- One-way drive between a toy's axle and its left wheel: it pushes the wheel forward and slips in reverse.
- Datum: the axle's last shoulder, outward positive.
- Axle tip: 1.2 mm steel, knurled, 2.2 mm long. The part must stay on it and turn with it.
- Wheel: a cup round the axle from -1.8 to +1.7 mm, with eight ratchet teeth inside, tips at radius 5.2 mm and roots at 5.6. The wheel's hub ends at -0.15 mm, and this part keeps the wheel on the axle.
- Forward is anticlockwise seen from outside, with up to 6.3 mN m.
- In reverse it clicks over eight teeth a turn, at up to 7.4 turns a second, for the life of the toy.
- No separate spring, for cost.
- 200,000 a year.

Without a separate spring, the arm itself must flex up to 59 times a second, so its strain has to be low. Length is what lowers it. The arm is 0.8 × 0.8 mm and wraps 310° round the hub at a mean radius of 4.35 mm.

Its tooth stands at radius 5.7 mm, 0.1 mm more than the roots, so it always bears on the floor of a gap. A passing tooth presses it in 0.5 mm. The strain is about 0.5 × 0.4 / (2.95 × 4.35²) = 0.36%. A quarter-turn arm would see about 1.3%. Acetal springs back well at the lower figure.

Going forward, the steep end of the tooth pushes, and the load spreads the arm outward into mesh. A long ramp behind it does the slipping.

The 3.8 mm hub is bored 1.19 mm for a press fit and closed by a 0.8 mm cap. The cap stops on the axle's end and so sets the wheel's play.

The model, in CadQuery:

```python
"""Clutch pawl. A long, soft spring arm whose tooth is drawn into the floor of a gap; in reverse each ramp lifts it 0.4 mm more"""

import math
import cadquery as cq

TIP_D = 1.2
PRESS = 0.01
HUB_D = 3.8
RATCHET_TIP = 5.2
RATCHET_ROOT = 5.6
PAWL_ARM = (0.8, 0.8)
PAWL_WRAP = 310
PAWL_HUB, PAWL_PRELOAD, HUB_CAP = 3, 0.1, 0.8  # the capped hub stops on the axle's end
SHEET = 1.2


def bore(d, z0, z1, lead=0.15):
    """A hole along z with a lead-in at z0."""
    step = math.copysign(lead, z1 - z0)
    return (
        cq.Workplane("XZ")
        .polyline([(0, z0), (d / 2 + lead, z0), (d / 2, z0 + step), (d / 2, z1), (0, z1)])
        .close()
        .revolve(360, (0, 0, 0), (0, 1, 0))
    )


def polar(r, degrees):
    return r * math.cos(math.radians(degrees)), r * math.sin(math.radians(degrees))


outer, end = RATCHET_TIP - 0.45, -0.5
inner, start, tooth = outer - PAWL_ARM[0], end - PAWL_WRAP, RATCHET_ROOT + PAWL_PRELOAD

arm = (
    cq.Workplane("XY")
    .moveTo(*polar(inner, start))
    .threePointArc(polar(inner, start + PAWL_WRAP / 2), polar(inner, end))
    .lineTo(*polar(tooth, end))
    .lineTo(*polar(tooth, end - 4))
    .lineTo(*polar(outer, end - 25))
    .threePointArc(polar(outer, start + (PAWL_WRAP - 25) / 2), polar(outer, start))
    .close()
    .extrude(PAWL_ARM[1])
)
spoke = (
    cq.Workplane("XY")
    .box(outer - 0.1, SHEET, PAWL_ARM[1], centered=(False, True, False))
    .rotate((0, 0, 0), (0, 0, 1), start + 5)
)
hub = cq.Workplane("XY").circle(HUB_D / 2).extrude(PAWL_HUB)

pawl = arm.union(spoke).union(hub).cut(bore(TIP_D - PRESS, 0, PAWL_HUB - HUB_CAP, 0.3))

result = pawl
```
